Design the carriage of a plotter's upright slide. Sizes run from its upper end, the centreline and the back of its channel. Two guide blocks, 28.9 mm long and good for 1.86 kN, have their tops at height 13 and their centres at 22 and 51.5, with M3 threads 10 x 15 apart. A ball nut on an 8 mm screw enters the upper end at height 22: body 14 x 12 mm, four M3 screws on a 21 mm circle, each 30 degrees off the crosswise line. The channel, 27 mm wide inside, ends at height 17. A fixed cover, 34 mm wide, lies at heights 32 to 34.5. The head's plate bolts on at height 37 with M3 at 27 and 47, ±22.5. A limit flag goes on the lower end with M3 at 24 to the right, heights 27 and 33. Crash loads: 500 N along, 75 N m of tilt, 65 of twist. 25 a year.

The carriage has to get from inside the channel to the head's plate past a cover that never moves. So it is a bridge under the cover, 56 mm wide, with a wing 10 mm thick up each side. Wings and bridge clear the cover by 1 mm, and the bridge clears the channel's walls by 1 mm. A core 26 mm wide reaches down to the blocks and gives the nut's seat metal below.

The length of 66 mm holds both blocks end to end. Tilted in a crash, each bears 75 N m / 29.5 mm = 2.5 kN, past its 1.86, so a hard one can mark them, as can the twist. The nut's seat is 14.4 mm, so the nut finds its line before its screws are tightened. The blocks' screw heads are sunk below the cover. Milled 6061 keeps the lifted weight near 150 g.

The model, in OpenSCAD:

```openscad
// Z table.

$fn = 96;
eps = 0.01;

// M3 screws
M = 3;
PITCH = 0.5;
CLEARANCE = 3.4;
COUNTERBORE = 6;

LEAD_IN = 0.3;
BLOCK_TOP = 10;
BLOCK_ACROSS = 15;
BLOCK_PITCH = 10;

width = 40;
floor_t = 3;
axis = 22;
sensor_side = 1;
screw = 8;
nut = 14;
nut_body = 12;
flange_t = 4;
nut_circle = 21;
nut_screw_length = 10;
core = 26;
bridge = [18, 31];
wings = [18, 28];
table_top = 37;
block_seat = 26.5;

NUT_ANGLES = [30, 150, 210, 330];
NUT_FLOAT = 0.4;
FLAG_OUT = 4;
FLAG_HOLES = [27, 33];

table = 66;
blocks = [22, 51.5];
wing_holes = [27, 47];
Z_WING_HOLE_Y = 22.5;

underside = floor_t + BLOCK_TOP;

// Holes go down along -z from their mouth at the origin.
module drill(d, depth) {
    translate([0, 0, -depth]) cylinder(d = d, h = depth + eps);
}

// A countersink of 90 degrees.
module cone(d, depth) {
    translate([0, 0, -depth])
        cylinder(r1 = d / 2 - depth, r2 = d / 2 + eps, h = depth + eps);
}

// A blind thread; its tap drill runs two pitches further.
module tap(depth) {
    drill(M, depth);
    drill(M - PITCH, depth + 2 * PITCH);
}

module counterbore(depth, sunk) {
    drill(CLEARANCE, depth);
    drill(COUNTERBORE, sunk);
}

// A bored seat with its lead-in.
module seat(d, depth) {
    drill(d, depth);
    cone(d + 2 * LEAD_IN, 2 * LEAD_IN);
}

// The table reaches round the cover with two wings; the ball nut sits in its near face.
module profile() {
    right = [
        [core / 2, underside],
        [core / 2, bridge[0]],
        [wings[1], bridge[0]],
        [wings[1], table_top],
        [wings[0], table_top],
        [wings[0], bridge[1]]
    ];
    left = [for (i = [len(right) - 1 : -1 : 0]) [-right[i][0], right[i][1]]];
    polygon(concat(right, left));
}

difference() {
    rotate([90, 0, 90]) linear_extrude(table) profile();

    // ball screw and nut
    translate([0, 0, axis]) rotate([0, -90, 0]) {
        drill(screw + 1, table + eps);
        seat(nut + NUT_FLOAT, nut_body + 0.3);
    }
    for (a = NUT_ANGLES)
        translate([0, nut_circle / 2 * cos(a), axis + nut_circle / 2 * sin(a)])
            rotate([0, -90, 0])
                tap(nut_screw_length - flange_t + 1.1);

    // rail blocks
    for (x = blocks, dx = [-BLOCK_PITCH / 2, BLOCK_PITCH / 2], y = [-BLOCK_ACROSS / 2, BLOCK_ACROSS / 2])
        translate([x + dx, y, bridge[1]])
            counterbore(bridge[1], bridge[1] - block_seat);

    // sensor flag
    for (z = FLAG_HOLES)
        translate([table, sensor_side * (width / 2 + FLAG_OUT), z])
            rotate([0, 90, 0])
                tap(7);

    // wing tops
    for (x = wing_holes, side = [-1, 1])
        translate([x, side * Z_WING_HOLE_Y, table_top])
            tap(7);
}
```
